Rain that enters the 3 mm gap above a charging post's door must be caught along the doorway's top edge and led into channels of matching section down both sides. The doorway is cut in 1.5 mm skin, 267 mm wide at this edge, and its sides draw in by 2.06° each towards the bottom; below and behind this edge, measured from the skin's outer face, the door's flange dips 12.5 mm deep, and a foam ring on the door needs a narrow landing line 20 mm below the edge and 6.7 mm deep. The door's lock cam bears on the member's back, 16.2 mm deep, with about 45 N. We need 2,000 a year for outdoor use.

A gutter and a sealing edge can be one folded strip. It is 1.5 mm DC01, laser cut and bent twice at 1.5 mm inner radius, then welded to the skin and coated with the body.

The outer wall is welded behind the skin just above the opening, so the edge of the cut stays in line. The floor lies with its back 16.2 mm deep, where the cam wants it, and leaves 2.2 mm beyond the door's flange. The lip stands 9.5 mm high from the back and ends 6.7 mm behind the face. Its bare sheet edge, 1.5 mm wide, presses a clear line into the foam with little force.

Both ends are mitred to meet the side members at the doorway's corners, which are a little under 90° here. The mitres are cut in the flat, square to the sheet, with the bends allowed for, so the laser needs no bevel and the corners can be welded tight.

CAD program (build123d, mm):

```python
"""Door frame head. The origin is the doorway's top right corner, seen from the front, but on the member's back, 16.2 behind the skin's outer face.
x runs to the left along the doorway's top edge, y down into the doorway and z forward to the skin."""

from math import atan, cos, degrees, radians, tan
from build123d import *

HEIGHT = 1275
FOOT_W, FOOT_D = 240, 200
TOP_W, TOP_D = 332, 270
SHEET = 1.5  # skin, door and brackets; every bend's inner radius is one thickness
FLARE = degrees(atan((TOP_W - FOOT_W) / 2 / HEIGHT))
LEAN = degrees(atan((TOP_D - FOOT_D) / HEIGHT))
TAPER = degrees(atan(tan(radians(FLARE)) * cos(radians(LEAN))))  # of the front face's edges, in that face
SILL, DOORWAY_H = 262.5, 737
STILE = 22.5  # from the body's edge to the doorway
FRAME_DEPTH = 16.2  # to the frame's back, the cam lock's grip
FRAME_LAND, SILL_LAND = 20, 46  # from the doorway's edge to the frame's window
WALL_MITRE, LIP_MITRE = {-90: 0, -45: 0.45, 0: SHEET}, {0: -2 * SHEET, 35: -1.15, 70: 0, 90: 0}  # degrees round the bend: inset of the corner where the sheet ends
FRAME_SIDES = ("sill", "right jamb", "head", "left jamb")
DOOR_GASKET_ROOM = 5.2


def front_half(up):
    """Half the front face's width, so far up that face."""
    return FOOT_W / 2 + up * tan(radians(TAPER))


def doorway_corners(inset, raised=0):
    low, high = ((front_half(SILL + y) - STILE - inset / cos(radians(TAPER)), y) for y in (inset + raised, DOORWAY_H - inset))
    return [(-low[0], low[1]), low, high, (-high[0], high[1])]


def window_corners(inset):
    return doorway_corners(FRAME_LAND + inset, SILL_LAND - FRAME_LAND)


def frame_side(side):
    """On the frame's back at a corner of the doorway, with x along that side and y inward."""
    corners, k = doorway_corners(0), FRAME_SIDES.index(side)
    return Plane((*corners[k], -FRAME_DEPTH), Vector(corners[(k + 1) % 4]) - Vector(corners[k]), (0, 0, 1))


def outline(corners, radius=0):
    with BuildSketch() as shape:
        Polygon(*corners, align=None)
        if radius:
            fillet(shape.vertices(), radius)
    return shape.sketch


def oblong(xs, ys, radius=0):
    return outline([(xs[0], ys[0]), (xs[1], ys[0]), (xs[1], ys[1]), (xs[0], ys[1])], radius)


def folded(path, thickness, radius):
    """The section of a sheet folded along this middle line, with that inner radius."""
    points = [Vector(p) for p in path]
    ways = [(b - a).normalized() for a, b in zip(points, points[1:])]
    normals = [Vector(-w.Y, w.X) for w in ways]
    mitres = [(a + b) * (thickness / 2 / (1 + a.dot(b))) for a, b in zip(normals[:1] + normals, normals + normals[-1:])]
    with BuildSketch() as section:
        Polygon(*[p - m for p, m in zip(points, mitres)], *[p + m for p, m in zip(points, mitres)][::-1], align=None)
        for point, mitre, before, after in zip(points[1:], mitres[1:], ways, ways[1:]):
            inward = mitre if before.cross(after).Z > 0 else -mitre
            fillet(section.vertices().sort_by_distance(point - inward)[0], radius + thickness)
            fillet(section.vertices().sort_by_distance(point + inward)[0], radius)
    return section.sketch


side = "head"
land = FRAME_LAND

plane, k = frame_side(side), FRAME_SIDES.index(side)
wall = FRAME_DEPTH - SHEET

def across(centre, angle, corners, lift=0):
    """The cut through the sheet so many degrees round the bend about that y, from mitre to mitre."""
    ends = [plane.to_local_coords(Vector(corners[n % 4])).X for n in (k, k + 1)]
    return Location((0, centre, 2 * SHEET + lift), (angle - 90, 0, 0)) * oblong(ends, (SHEET / 2, 3 * SHEET))

wall_bend = [(SHEET, angle, doorway_corners(inset)) for angle, inset in WALL_MITRE.items()]
lip_bend = [(land - 2 * SHEET, angle, window_corners(inset)) for angle, inset in LIP_MITRE.items()]
cuts = [across(*wall_bend[0], wall), *[across(*cut) for cut in wall_bend + lip_bend], across(*lip_bend[-1], wall)]
with BuildPart() as member:
    with BuildSketch(Plane.YZ):
        add(folded([(-SHEET / 2, wall), (-SHEET / 2, SHEET / 2), (land - SHEET / 2, SHEET / 2), (land - SHEET / 2, wall - DOOR_GASKET_ROOM)], SHEET, SHEET))
    extrude(amount=HEIGHT, both=True)
    loft(cuts, ruled=True, mode=Mode.INTERSECT)

result = member.part
```
